- Covers one end of a prosthetic ankle's axle. The outboard one also holds the angle sensor, and both are to be the same piece.
- Origin: axle centre on the foot's outer cheek, in mm.
- The 12 mm axle stands 0.7 proud of the cheek, then, outboard only, a 4 mm spigot stands out 3 more.
- Sensor: 13 × 13 × 3, its back 1 off the cheek, glued in. It has a 1.5 mm lead, which leaves 135° round from the middle screw, counterclockwise seen from outside.
- M2.5 threads in the cheek, at radius 12: one in the middle, the others 52° to each side.
- A 5 mm cable passes close to the cap and may rub on it as the foot moves.
- The foot's shell allows 15 outwards.
- Ten a year.

Using one piece on both sides means the inboard cap simply carries an empty sensor seat. In printed PA12 that costs nothing.

The cap is a disc 31 mm across and 12 mm thick. That leaves 1 mm of wall outside the screw heads, and stays inside the shell's 15 mm. From the cheek outwards, a 16 mm recess clears the axle's end. A square seat then takes the sensor with 0.15 mm a side, so it can't turn with the axle. Behind it a 10 mm hollow keeps the rotor free and leaves a 2.5 mm skin. A 3 mm channel leads the wire out.

The screw heads sink 2.5 mm, and the outer rim has a 1.2 mm radius, so the cable slides over the cap without catching.

CAD program (CadQuery, mm):

```python
"""Ankle cap. Covers an end of the ankle axle; the outboard one holds the potentiometer. x points to its middle screw."""

import cadquery as cq

CLEAR = {2: 2.2, 2.5: 2.9, 3: 3.4, 4: 4.5, 5: 5.5, 6: 6.6, 10: 10.5}
AXLE_D = 12
POT_SIZE, POT_T, POT_ROTOR_D = 13, 3, 7
CAP_D = 31
CAP_T = 12
CAP_SCREW_R = 12
CAP_SCREW_SPREAD = 52
CAP_SINK = 2.5
CAP_LEAD_WAY = 135  # from the middle screw to the potentiometer's lead, counterclockwise seen from outside


def pot_pocket(depth, play=0.0):
    size = POT_SIZE + 2 * play
    return cq.Workplane("XY").rect(size, size).extrude(depth).edges("|Z").fillet(2 + play)


lead = (
    cq.Workplane("XY")
    .box(CAP_D, 3, 1 + POT_T, centered=(False, True, False))
    .rotate((0, 0, 0), (0, 0, 1), CAP_LEAD_WAY)
)

cap = (
    cq.Workplane("XY")
    .circle(CAP_D / 2)
    .extrude(CAP_T)
    .faces(">Z")
    .edges()
    .fillet(1.2)
    .cut(cq.Workplane("XY").circle((AXLE_D + 4) / 2).extrude(1))
    .cut(pot_pocket(1 + POT_T, 0.15))
    .cut(cq.Workplane("XY").circle((POT_ROTOR_D + 3) / 2).extrude(CAP_T - 2.5))
    .cut(lead)
    .faces(">Z")
    .workplane(origin=(0, 0, CAP_T))
    .polarArray(CAP_SCREW_R, -CAP_SCREW_SPREAD, 2 * CAP_SCREW_SPREAD, 3)
    .cboreHole(CLEAR[2.5], 2 * 2.45, CAP_SINK)
)

result = cap
```
